The lifting gear of a rack-carrying robot stands on a flat steel bridge, 12 thick, which needs stiffening across its rear edge. Measure from the lift's centre and from the bridge's top face.

A lifting screw at x 235, y 0 presses down with up to 4 kN in a hard stop. The bridge is held near y ±220. The screw's pulley has a flange 70 across, so nothing may come nearer than x 272; the bridge ends at x 286. Two lengthwise ribs, 8 thick, butt against this one at x 273 with their middles at y ±195, and are joined to it there. When down, the lift's platform comes to 71 above the bridge. Dry indoor use, 300 a year.

A plain upright strip does this job, so I laser-cut it from 8 mm S355, 406 long and 45 high, and weld it to the bridge.

The height follows from bending. Taking the rib alone, without help from the plate: 4,000/2 x 220 = 440 N m, and 440,000/(8 x 45²/6) = 163 MPa. That is under half the yield of S355, and the welded plate lowers it further. The top stays 26 below the lowered platform.

With its front face at x 273 the rib clears the pulley's flange by 3, and 5 of the bridge remains behind it for a weld. It runs about 4 past the outer faces of the lengthwise ribs, which leaves a ledge for the corner welds. The two upper corners are rounded to R3. There are no holes. It is painted together with the bridge.

CAD program (CadQuery, mm):

```python
"""Rear rib, drawn lying flat: x runs across the bridge (the brief's y), y up from the bridge's top face, and z to the rear from the rib's front face, at the brief's x 273."""

import cadquery as cq

RIB_T = 8
RIB_H = 45
RIB_CORNERS = [(-192, 237), (273, 195)]  # the middle of a side rib at its two ends

length = 2 * (RIB_CORNERS[1][1] + RIB_T)

rib = (
    cq.Workplane("XY")
    .box(length, RIB_H, RIB_T, centered=(True, False, False))
    .edges("|Z and >Y")
    .fillet(3)
)

result = rib
```
